This part joins a robot arm's lowest joint to its stand and lets the supply cable in. Datum: the stand's face, z = 0, and the joint's axis.

- Stand: 150 mm square pad; M8 × 20 cap screws at 45°, 135°, 225° and 315° on a 132 mm circle; 8 mm dowels, 6 mm high, 60 mm from the axis at 0° and 180°, with some error in their spacing.
- Joint: 118 mm face at z = 19.2, with a 93.9 mm pilot 6.5 mm long. Ten M4 screws on a 103 mm circle reach 7.2 mm down, at 30° steps from −60° to 60° and 120° to 240°. An M3 screw enters the pilot from the side at 90°, z = 15.95.
- A 23 mm hub with its wire grip hangs 13 mm below the joint's face, with wires bending under it.
- Supply connector: M14 × 1, 16 mm collar, through the side.
- One M4 earth screw.
- Tilting moment 250 Nm; IP54.
- 2,500 a year.

The stand and the joint both need true faces on one axis, so I turn the bracket from thick-walled 6061-T6 tube and mill the rest. The 94 mm bore runs right through: it locates the pilot and leaves the wires their room.

The outside falls from 149 mm at the foot to 118 mm at the joint. Four pockets sink the M8 heads on to 7 mm of metal. They stop 0.25 mm outside the joint's rim, so that rim stays whole. At 250 Nm over a diagonal, the worst bolt takes about 250 / (2 × 0.066) = 1.9 kN.

One dowel gets a reamed hole. The other gets a radial slot, 10 × 8.04 mm, which clocks the bracket and takes up the spacing error.

The connector sits at 270°, in the gap between the two screw groups. Its 17 mm seat leaves only 1 mm of floor, which I accept because the stand backs it. The earth screw has its own flat, milled seat.

CAD program (build123d, mm):

```python
"""Base bracket."""

import math
from functools import cache
from build123d import *

SHOULDER_HEIGHT = 89.2
SLIP = 0.02
LEAD = 0.5
PITCH = {2: 0.4, 3: 0.5, 4: 0.7, 5: 0.8, 6: 1, 8: 1.25, 10: 1.5, 12: 1.75, 16: 2}
DRILL_POINT, OVERRUN = 0.182, 1.7  # a 140 degree point, in diameters; drilled length past a thread, in pitches
PILOT, SOCKET_DEPTH = 6.5, 7
BAND_LAP = 1.2
BAND_PLAY = 0.1
SEAL_W = 4
PRELOAD_H = 0.6
SETTING_T = 0.8
SHIELD_T = 1
WHEEL_T = 1.5
WHEEL_GAP = 1.1
SHIM_T = 0.5
LINING_T = 0.5
PIN_HEAD = 3
VENT_D = 3
VENT_LAP = 0.25
HEAD_L = 12
HEAD_H = 3
HEAD_GAP = 0.5
HEAD_LAP = 4
HUB_H = 6
HUB_STEP = 0.4
GUARD_GAP = 0.6
STANDOFF = 8
BOARD_T = 1.6
WIRE_PLATE_T = 1
PLUG_KINDS = {"port bus": "Bus", "shaft bus": "Bus", "motor encoder": "Signal", "output encoder": "Signal", "brake": "Brake"}


class Module:
    """Levels that follow from a module's sizes."""

    def __init__(self):
        self.seat_z = self.gear_z + self.gear_h
        self.floor_z = self.seat_z + self.bulkhead
        self.shoulder_z = self.rear_z + self.bearing_w + PRELOAD_H
        self.nose_z = self.rear_z - 0.5 - SEAL_W
        self.sleeve_z = self.stator_z + self.stack + 0.5
        self.deck_z = self.sleeve_z + self.end_turn
        self.clip_z = self.sleeve_z + 2
        self.wave_z = self.clip_z + self.clip_t + SETTING_T
        self.wheel_z = self.deck_z + PIN_HEAD + WHEEL_GAP
        self.shield_z = self.wheel_z - LINING_T - SHIM_T - SHIELD_T
        self.flat_z = self.shield_z + SHIELD_T / 2
        self.top_clip_z = self.wheel_z + WHEEL_T + LINING_T + SHIM_T
        self.ring_z = self.top_clip_z + self.clip_t + self.clip_land
        self.shaft_top = self.plate_z - HEAD_H - HEAD_GAP
        self.plate_top = self.plate_z + self.plate_t
        self.disc_z = self.plate_top + HEAD_H + HEAD_GAP
        self.board_z = self.plate_top + STANDOFF
        self.board_top = self.board_z + BOARD_T
        self.wire_plate_z = self.board_top + STANDOFF
        self.cap_boss_z = self.wire_plate_z + WIRE_PLATE_T + self.top_standoff
        self.head_r = self.ring_r - HEAD_LAP + HEAD_L / 2
        self.hub_r = self.bush_r - HUB_STEP
        self.guard_r = self.tooth_r + GUARD_GAP
        self.tube_bore, self.tube_top = self.tube_r - self.tube_wall, self.disc_z + HUB_H
        self.band_r = self.r - self.slide_t - self.band_t
        self.band_z = self.rim_t - BAND_LAP + BAND_PLAY
        self.band_w = self.foot_z + BAND_LAP - BAND_PLAY - self.band_z
        self.vent_r = self.pin_r + (self.pin_d + VENT_D) / 2 - VENT_LAP
        self.port = Plane((self.port_x, 0, self.port_z), (0, 0, 1), (1, 0, 0)).location


class Large(Module):
    name = "Large"
    r, port_z, port_x, foot_z, blend = 59, 70, 66, 8.5, 6
    rim_z, rim_slope, top_z, cap_taper, cap_edge, crown = 109, 23, 145, 2.5, 12, 2
    post_r, posts, dowel_posts = 50, (45, 135, 225, 315), (90, 240)
    rim_t, screw, bolt_r, bolt_length, twist, align_angle = 4, 4, 51.5, 12, 11, 90
    bolts = [group + 30 * k for group in (0, 180) for k in range(-2, 3)]
    slide_t, band_t, band_stretch = 0.8, 1.4, 0.7
    # The inside: size 25 gear, 76 mm motor, 6805 bearings
    wall, bulkhead, pilot_r, neck_r, hub_z, port_floor_r, port_deep, window_r = 3.2, 4.5, 47, 45, -12, 58, 27, 16
    gear_z, gear_h, gear_r, spline_r, spline_h, mesh_r, race_r, roller, brim_t, ring_h = 8, 34, 55, 42.5, 10, 31.4, 44.5, 3, 3.3, 22
    gear_bolt_r, gear_bolts, output_bolt_r, output_bolts, gear_screw, oring, brim_oring = 51, 12, 38.5, 12, 30, (66, 1.5), (92, 1.5)
    bearing, journal_r, bearing_r, bearing_w, inner_ring_r, seal_r, rear_z = 6805, 12.5, 18.5, 7, 14.4, 14, 37.5
    bore_r, cam_r, rotor_seat_r, ring_seat_r, groove_r, clip_t, tube_r, tube_wall = 9.5, 15, 12, 11, 11.45, 1.2, 9, 1.5
    stator_r, stator_z, stack, end_turn, rotor_r, sleeve_r = 38, 53.5, 20, 5, 21.5, 41.5
    pin_r, solenoid_r, pin_angle, plate_z, plate_t, plate_r, ring_r = 43.5, 44.5, 180, 96, 4, 54.2, 22
    lining_r, wave_r, wave_t, wave_newtons, clip_land = 17, 15.5, 0.5, 150, 2
    pin_d, pin_shank, pin_head_d, pin_boss = 6, 18, 14, 10
    teeth, wheel_hub_r, tooth_r, tooth_root, tooth_tip, tooth_blend = 3, 18, 43, 11, 3, 18
    way_r, way_w, wire_d, lane, phase_d, heat_at, top_standoff, bush_r = 48, 13, 2.4, 2.5, 2, (30, 298), 12, 9
    plugs = {"port": (32, 0), "port bus": (25, 0), "shaft": (25, 180), "shaft bus": (18, 180), "wrist": (33, 180), "motor": (34, 270),
             "motor encoder": (38, 110), "output encoder": (38, 72), "brake": (38, 158)}
    plug_kinds = {"port": "Power", "shaft": "Power", "wrist": "Slim", "motor": "Motor", **PLUG_KINDS}
    rated, peak, motor_nm, amps, frame = 108, 150, (1.5, 2.2), 13, 25
    grams = {"spline": 190, "inner": 400, "outer": 440, "flexspline": 110, "cam": 62, "flex bearing": 70, "stator": 560, "rotor": 170, "motor ring": 16,
             "wave washer": 3, "preload spring": 1.2}


LARGE = Large()
BASE_R, BASE_EDGE_H, BASE_H = 74.5, 8, SHOULDER_HEIGHT - LARGE.port_z
BASE_BOLT_R, BASE_HOLE_D, BASE_POCKET_R, BASE_POCKET_W, BASE_SEAT_Z = 66, 8.5, 66.5, 14.5, 7
BASE_DOWEL_R = 60
BASE_DOWELS = (0, 180)
BASE_DOWEL_D = 8
BASE_DOWEL_DEPTH = 8
BASE_SLOT_L, BASE_SLOT_W = 10, BASE_DOWEL_D + 2 * SLIP  # the second dowel only clocks the base; its slot takes up the error in their spacing
INLET_ANGLE = 270
INLET_R = 60
INLET_Z = 9.5
INLET_SEAT_D = 17
INLET_THREAD = 14
EARTH_ANGLE = 196
EARTH_Z = 4.5
EARTH_R = 74
EARTH_SEAT_D = 8
EARTH_THREAD = 9
DOWN = (Align.CENTER, Align.CENTER, Align.MAX)
CUT = Mode.SUBTRACT
FLIP = Rot(180, 0, 0)


def chamfered(points):
    """A closed outline of (r, z) corners; a third number is that corner's chamfer."""
    out = []
    for k, (r, z, *size) in enumerate(points):
        for near in (points[k - 1], points[(k + 1) % len(points)]) if size else ():
            part = size[0] / math.hypot(near[0] - r, near[1] - z)
            out.append((r + (near[0] - r) * part, z + (near[1] - z) * part))
        if not size:
            out.append((r, z))
    return out


def section(*points):
    """Half section of a turned piece."""
    with BuildSketch(Plane.XZ) as sketch:
        Polygon(*chamfered(points), align=None)
    return sketch.sketch


def at(r, angle, z=0):
    """A place at a radius and an angle, with its x pointing outward."""
    return Rot(0, 0, angle) * Pos(r, 0, z)


def around(r, angles, z=0):
    return [at(r, angle, z) for angle in angles]


def evenly(count):
    return [360 * (k + 0.5) / count for k in range(count)]


def radial(r, angle, z):
    """A place on a barrel, with its z pointing outward."""
    return at(r, angle, z) * Rot(0, 90, 0)


def fingers(r, angles, width, plane=Plane.XY):
    """Round-ended strips that start at a radius and run outward: bosses, notches and pockets."""
    with BuildSketch(plane) as sketch:
        with Locations(*around(r + 8, angles)):
            SlotCenterToCenter(16, width)
    return sketch.sketch


@cache
def blind_hole(d, depth, drill, beyond):
    """A tapped or reamed hole below z = 0, with the drilled length and point beyond it."""
    with BuildPart() as hole:
        revolve(section((0, 0), (d / 2, 0), (d / 2, -depth), (drill / 2, -depth), (drill / 2, -depth - beyond), (0, -depth - beyond - DRILL_POINT * drill)), Axis.Z)
    return hole.part


def tap(places, d, depth):
    cutter = blind_hole(d, depth, d - PITCH[d], OVERRUN * PITCH[d])
    with Locations(*places):
        add(cutter, mode=CUT)


def ream(places, d, depth):
    cutter = blind_hole(d, depth, round(d) - 0.2, 1)
    with Locations(*places):
        add(cutter, mode=CUT)


def drill(places, d, depth=None):
    with Locations(*places):
        Cylinder(d / 2, depth, align=DOWN, mode=CUT) if depth else Hole(d / 2)


def bolt_depth(j):
    return j.bolt_length - j.rim_t + 0.3


def socket(j, place):
    """The female side: pilot bore, tapped bolt circle and the thread of the alignment screw."""
    bore = section((0, 1), (j.pilot_r + LEAD, 1), (j.pilot_r + LEAD, 0), (j.pilot_r, -LEAD), (j.pilot_r, -SOCKET_DEPTH), (0, -SOCKET_DEPTH))
    revolve(place * bore, Axis.Z.located(place), mode=CUT)
    tap([place * p for p in around(j.bolt_r, j.bolts)], j.screw, bolt_depth(j))
    drill([place * radial(j.r + 8, j.align_angle, -PILOT / 2)], 3, j.r + 9 - j.pilot_r)


def base_profile():
    j = LARGE
    return [(BASE_R, 0, LEAD), (BASE_R, BASE_EDGE_H), (j.r, BASE_H - 1), (j.r, BASE_H), (j.pilot_r, BASE_H, LEAD), (j.pilot_r, 0, LEAD)]


with BuildPart() as base:
    revolve(section(*base_profile()), Axis.Z)
    socket(LARGE, Pos(0, 0, BASE_H))
    extrude(fingers(BASE_POCKET_R, evenly(4), BASE_POCKET_W, Plane.XY.offset(BASE_SEAT_Z)), BASE_H, mode=CUT)
    drill(around(BASE_BOLT_R, evenly(4)), BASE_HOLE_D)
    ream([at(BASE_DOWEL_R, BASE_DOWELS[0]) * FLIP], BASE_DOWEL_D, BASE_DOWEL_DEPTH)
    with BuildSketch(), Locations(at(BASE_DOWEL_R, BASE_DOWELS[1])):
        SlotOverall(BASE_SLOT_L, BASE_SLOT_W)
    extrude(amount=BASE_DOWEL_DEPTH, mode=CUT)
    drill([radial(BASE_R, INLET_ANGLE, INLET_Z)], INLET_SEAT_D, BASE_R - INLET_R)
    drill([radial(INLET_R, INLET_ANGLE, INLET_Z)], INLET_THREAD, INLET_R - LARGE.pilot_r + 1)
    drill([radial(BASE_R + 1, EARTH_ANGLE, EARTH_Z)], EARTH_SEAT_D, BASE_R + 1 - EARTH_R)
    tap([radial(EARTH_R, EARTH_ANGLE, EARTH_Z)], 4, EARTH_THREAD)

result = base.part
```
